Folding propeller blades each swing on a small bearing piece, held by an M3 screw between a saddle below and a plate above. The hub's middle boss will be cut to whatever height this piece sets.

- Blade root: moulded nylon, 4.5 mm thick, bore 5.2 mm. It may swell when damp.
- A 1 mm nylon washer lies on each side of the root, and a wave washer, 0.5 mm when flat, on top. Their bores are 5.3 mm.
- The screw must be fully tight while the blade still swings by hand.
- Pull of the blade at 5,200 rpm: about 600 N, sideways.
- Wet with crop chemicals. 1,920 a year.

The screw has to clamp something solid, or its tension would lock the blade. So the sleeve is longer than the stack it carries: 4.5 for the root, 2 for two washers and 0.75 for the wave washer make 7.25 mm. The wave washer goes flat at 0.5, which leaves 0.25 mm for a thick or swollen root.

Outside it measures 5 mm, 0.2 less than the blade's bore; inside 3.2, to pass the M3 screw. The blade's pull presses the nylon with 600 / (5 × 4.5) = 27 MPa.

Stainless 316 stands the chemicals and gives the nylon a hard, smooth journal. It is turned, drilled and parted from bar, then faced to length in a second set-up, because the length is the size that matters.

CAD program (OpenSCAD, mm):

```openscad
// Blade sleeve. The screw clamps it solid between saddle and plate; a wave washer gives the blade its friction.

$fn = 96;

MOTOR_TOP = 27;
SADDLE = 5;
ROOT = 4.5;
WASHER = 1;
BLADE_Z = MOTOR_TOP + SADDLE + WASHER + ROOT / 2;
BLADE_GAP = 0.75;
HUB_TOP = BLADE_Z + ROOT / 2 + WASHER + BLADE_GAP;
d = 5;
bore = 3.2;
length = HUB_TOP - MOTOR_TOP - SADDLE;

linear_extrude(height = length)
    difference() {
        circle(d = d);
        circle(d = bore);
    }
```
